Each end of a twelve-tooth stator needs an insulator under its coils. I want one part for both ends: 40,000 a year from one tool.

From the stack's end face and the axis: teeth are 5.5 mm wide, between 24.4 and 32.3 mm radius. The stack has four 2 mm holes at 34.2 mm radius, at 45°. Coils of 0.53 mm wire build up to 4.7 mm at their outer end and may reach 115 °C. Each slot has a 0.25 mm paper liner, and a 0.3 mm paper wedge that is pushed in behind the tooth tips after winding; both stand 2.5 mm out of the stack.

At the rear, a ring board 69 mm across and 1.6 mm thick lies over the coils. It is soldered to twelve knurled 0.8 mm pins at 33.4 mm radius, one behind each tooth, on which the coil ends are wrapped. Four power cores pass at the top in a 10 mm gap.

At the front, the part leads the stack's 3.2 mm notch onto a 3 mm dowel, 9.5 mm to the right of the centre line seen from the rear, with its tip 34 mm above the axis. The housing bore there is 74 mm, and a 54 mm bearing hub ends 8 mm from the stack.

I mould it in PA6-GF30 V0, parted at the face that lies on the stack, so everything draws along the axis.

Twelve saddles, 2.8 mm thick with 0.8 mm edge radii, carry the wire round the ends of the teeth. With 4.7 mm of winding the coils stand 7.5 mm high. The outer wall is 8 mm, so the board rests on it clear of the copper. Inner shoes, 6.5 mm high, stop the turns from sliding into the bore and stay short of the bearing hub.

Pin holes of 0.79 mm, 3.2 mm deep, grip the pins in the middle of the outer wall. Each lies in a notch 2 mm deep, so the wrapped wire stays below the board. Three lugs locate the board, and a 10 mm gap passes the cores.

For the front end there is a funnel, 6.7 mm wide at its mouth and 3.2 mm at the stack, that finds the dowel. Four tapered pegs line the part up with the teeth.

The part in FreeCAD (millimetres):

```python
"""End insulator."""

import math
import FreeCAD as App
import Part
from FreeCAD import Vector

FRAME = 80
HALF = FRAME / 2
FRONT_BORE = 74
SLOTS = 12
TOOTH_W = 5.5
SHOE_X = 24.4
YOKE_X = 32.3
LINER_T = 0.25
WEDGE_T = 0.3
PIN_D = 3
PIN_L = 6
PIN_X = 9.5
NOTCH_W, NOTCH_Y = PIN_D + 0.2, HALF - PIN_L - 0.3
FUNNEL_H, FUNNEL_ANGLE = 2.5, 35                # on the front insulator: it leads the notch onto the dowel
PEG_R, PEG_HOLE = 34.2, 2
INSULATOR_H = 8
INSULATOR_R = 34.5
INSULATOR_T = 2.8
SHOE_H = 6.5
LUG_ANGLES, LUG_W, LUG_R, LUG_H = (0, 150, 240), 2.6, 33.55, 3.1
LEAD_GAP = 10                                   # the power cores pass here, on top
COIL_PIN_R = 33.4
COIL_PIN_D = 0.8
COIL_PIN_SEAT = 3.2
COIL_PIN_GRIP = 0.01
WRAP_W, WRAP_H = 2.8, 2                         # the notch in which a coil's end is wrapped round its pin

O, Z = Vector(0, 0, 0), Vector(0, 0, 1)


def polar(r, angle):
    return r * math.cos(math.radians(angle)), r * math.sin(math.radians(angle))


def lean(length, angle):
    return length * math.tan(math.radians(angle))


PEGS = [polar(PEG_R, 45 + 90 * k) for k in range(4)]
TEETH = [(k + 0.5) * 360 / SLOTS for k in range(SLOTS)]
COIL_PINS = [polar(COIL_PIN_R, a) for a in TEETH]


def polygon(points):
    return Part.makePolygon(points + points[:1])


def block(x0, x1, width, z, height, taper):
    """A block on the x axis whose four walls lean inwards by the taper."""
    wires = []
    for h in (0, height):
        d = lean(h, taper)
        a, b, w = x0 + d, x1 - d, width / 2 - d
        wires.append(polygon([Vector(a, -w, z + h), Vector(b, -w, z + h), Vector(b, w, z + h), Vector(a, w, z + h)]))
    return Part.makeLoft(wires, True, True)


def yoke_outline(flat, z):
    r = flat / math.cos(math.pi / SLOTS)
    return polygon([Vector(*polar(r, k * 360 / SLOTS), z) for k in range(SLOTS)])


COIL_IN = SHOE_X + LINER_T + WEDGE_T + 0.05


def shoe_outline(d, z):
    """The shoe's outline, drawn in by d; its two inner corners are arcs of radius d."""
    x0, x1, x2 = SHOE_X - 1.2 + d, SHOE_X - d, COIL_IN - d
    w, c = 5 - d, TOOTH_W / 2 - 1               # keeps the wedge's way free of wire
    t, m = c - d, d * math.sqrt(0.5)

    def line(a, b):
        return Part.LineSegment(Vector(*a, z), Vector(*b, z)).toShape()

    def arc(a, b, e):
        return Part.Arc(Vector(*a, z), Vector(*b, z), Vector(*e, z)).toShape()

    return Part.Wire([
        line((x0, -w), (x1, -w)),
        line((x1, -w), (x1, -c)),
        arc((x1, -c), (SHOE_X - m, m - c), (SHOE_X, -t)),
        line((SHOE_X, -t), (x2, -t)),
        line((x2, -t), (x2, t)),
        line((x2, t), (SHOE_X, t)),
        arc((SHOE_X, t), (SHOE_X - m, c - m), (x1, c)),
        line((x1, c), (x1, w)),
        line((x1, w), (x0, w)),
        line((x0, w), (x0, -w)),
    ])


insulator = Part.makeCylinder(INSULATOR_R + 1.7, 1)
pad = Part.Face(polygon([
    Vector(INSULATOR_R - 1, 0, 0),
    Vector(FRONT_BORE / 2 - 0.25, 0, 0),
    Vector(FRONT_BORE / 2 - 0.4, 0, FUNNEL_H),
    Vector(INSULATOR_R - 1, 0, FUNNEL_H),
]))
pad = pad.rotated(O, Z, TEETH[3] - 10).revolve(O, Z, 20)
insulator = insulator.fuse(pad).removeSplitter()

throat, mouth = NOTCH_W / 2, NOTCH_W / 2 + lean(FUNNEL_H, FUNNEL_ANGLE)
notch = Part.Face(polygon([
    Vector(-PIN_X - throat, NOTCH_Y, 0),
    Vector(-PIN_X + throat, NOTCH_Y, 0),
    Vector(-PIN_X + mouth, NOTCH_Y, FUNNEL_H),
    Vector(-PIN_X - mouth, NOTCH_Y, FUNNEL_H),
])).extrude(Vector(0, PIN_L, 0))
insulator = insulator.cut(notch)

insulator = insulator.fuse(Part.makeCone(INSULATOR_R + 0.1, INSULATOR_R, INSULATOR_H)).removeSplitter()
yoke = Part.makeLoft([
    yoke_outline(YOKE_X, 0),
    yoke_outline(YOKE_X + lean(INSULATOR_H, 0.7), INSULATOR_H),
], True, True)
insulator = insulator.cut(yoke)

saddle = Part.makeBox(YOKE_X - SHOE_X + 1, TOOTH_W, INSULATOR_T, Vector(SHOE_X - 0.5, -TOOTH_W / 2, 0))
saddle = saddle.makeFillet(0.8, [e for e in saddle.Edges
                                 if e.CenterOfMass.z > INSULATOR_T - 0.01 and e.Length > TOOTH_W + 0.01])
# the foot is drawn in by a hair, to give its inner corners an arc
shoe = Part.makeLoft([shoe_outline(0.001, 0), shoe_outline(lean(SHOE_H, 0.7), SHOE_H)], True, True)
tooth = saddle.fuse(shoe).removeSplitter()
insulator = insulator.multiFuse([tooth.rotated(O, Z, a) for a in TEETH]).removeSplitter()

lead_gap = block(INSULATOR_R - 3.5, INSULATOR_R + 3.5, LEAD_GAP, 1, INSULATOR_H, -2)
insulator = insulator.cut(lead_gap.rotated(O, Z, 90))

wrap = block(COIL_PIN_R - 2, COIL_PIN_R + 2, WRAP_W, INSULATOR_H - WRAP_H, WRAP_H, -3)
insulator = insulator.cut([wrap.rotated(O, Z, a) for a in TEETH])
insulator = insulator.cut([
    Part.makeCylinder((COIL_PIN_D - COIL_PIN_GRIP) / 2, COIL_PIN_SEAT,
                      Vector(x, y, INSULATOR_H - WRAP_H - COIL_PIN_SEAT))
    for x, y in COIL_PINS
])

pegs = [Part.makeCone(PEG_HOLE / 2 - 0.2, PEG_HOLE / 2 - 0.1, 2.5, Vector(x, y, -2.5)) for x, y in PEGS]
lug = block(LUG_R, LUG_R + 0.9, LUG_W, INSULATOR_H, LUG_H, 1)
lugs = [lug.rotated(O, Z, a) for a in LUG_ANGLES]
insulator = insulator.multiFuse(pegs + lugs).removeSplitter()

result = insulator
Part.show(result)
```
